To keep the lever of a hand shear from falling, a spring must push a moving pin upward, with at least 20 N when the lever is raised and 125 N when it is down. It sits round a fixed 20 mm arbor, 39 mm long, standing on an 18 mm steel plate, and can anchor in a 6 mm countersunk hole 13.9 mm ahead of the arbor's axis and 9.1 mm below it. From that axis the pin moves from (57, 49) to (77, −22) mm, never more than 86 mm away, and offers a groove 5.5 mm wide with a 10 mm core, 36.8 mm off the plate; 2,000 a year, with dust and oil.

The pin swings round the arbor, so a torsion spring suits it: the coil stays put and one straight leg follows. The groove admits 5 mm wire. I wind 6.5 turns at 28 mm mean diameter, 5.2 mm apart, which brings the leg out level with the groove.

The stroke turns the leg by about 55°, and the spring is fitted with 12° of wind-up. At roughly 0.18 N m per degree this gives 2 N m raised and 12 N m down. At 77 mm, 12 N m is 155 N on the pin. The wire sees 32 × 12,000/(π × 5³) = 980 MPa, fair for spring wire that is stress relieved after coiling.

The stroke tightens the coil, the right way to load it. Its inside shrinks from 23 to a little over 22 mm, still free of the arbor. The leg is 106 mm long, so it cannot slip off where the pin is furthest away. The other end bends at 9 mm radius into the plate's hole. Blackening holds oil against rust.

CAD program (build123d, mm):

```python
"""Return spring, drawn as fitted, with its leg under the raised pin.

Wind it with the leg 12 degrees further counterclockwise, seen from +Z: that is its wind-up.
"""

from math import acos, asin, atan2, degrees
from build123d import *

PIVOT, AXLE, POST = Vector(68, 120), Vector(245, 197), Vector(209, 192)  # side view of the shear: pivots of its blade and of the lever's arm, and the axis of the spring's arbor
BLADE_R = 20
BLADE_REACH = 210
CRANK = Vector(41, 27)
HUB_FLAT = 15  # from the arm's pivot to the flat on which the blade's back rests when the lever is raised
LINK_L = 74
WIRE, COIL_R, COIL_PITCH, COIL_TURN, LEG_L = 5, 14, 5.2, 2340, 106
TANG_R = 9
TANG_L = 7
COIL_Z = 3
LEG_Z = COIL_Z + COIL_PITCH * COIL_TURN / 360
GROOVE_D = 10


def polar(length, angle):
    return Vector(length, 0).rotate(Axis.Z, angle)


def heading(vector):
    return degrees(atan2(vector.Y, vector.X))


def linkage(blade_angle):
    """For an angle of the blade: its link pin, the arm's link pin, and the angles of arm and links."""
    low = PIVOT + polar(BLADE_REACH, blade_angle)
    span, crank = (low - AXLE).length, CRANK.length
    angle = heading(low - AXLE) + degrees(acos((crank**2 + span**2 - LINK_L**2) / (2 * crank * span)))
    high = AXLE + polar(crank, angle)
    return low, high, angle - heading(CRANK), heading(low - high)


OPEN = heading(AXLE - PIVOT) - degrees(asin((BLADE_R + HUB_FLAT) / (AXLE - PIVOT).length))
LOW_PIN, HIGH_PIN, LEAN, LINK_ANGLE = linkage(OPEN)
LEG_ANGLE = heading(HIGH_PIN - POST) - degrees(asin((COIL_R + (GROOVE_D + WIRE) / 2) / (HIGH_PIN - POST).length))
COIL_START = LEG_ANGLE + 90 + COIL_TURN

start, way, up = polar(COIL_R, COIL_START) + (0, 0, COIL_Z), polar(1, COIL_START - 90), Vector(0, 0, 1)
knee = start - (way + up) * TANG_R
with BuildPart() as spring:
    with BuildLine() as path:
        tang = Line(knee - up * TANG_L, knee)
        TangentArc(knee, start, tangent=up)
        coil = Helix(COIL_PITCH, LEG_Z - COIL_Z, COIL_R, (0, 0, COIL_Z), lefthand=True, mode=Mode.PRIVATE).rotate(Axis.Z, COIL_START)
        add(coil)
        Line(coil @ 1, coil @ 1 + polar(LEG_L, LEG_ANGLE))
    with BuildSketch(Plane(tang @ 0, z_dir=up)):
        Circle(WIRE / 2)
    sweep(path=path.wire())

result = spring.part
```
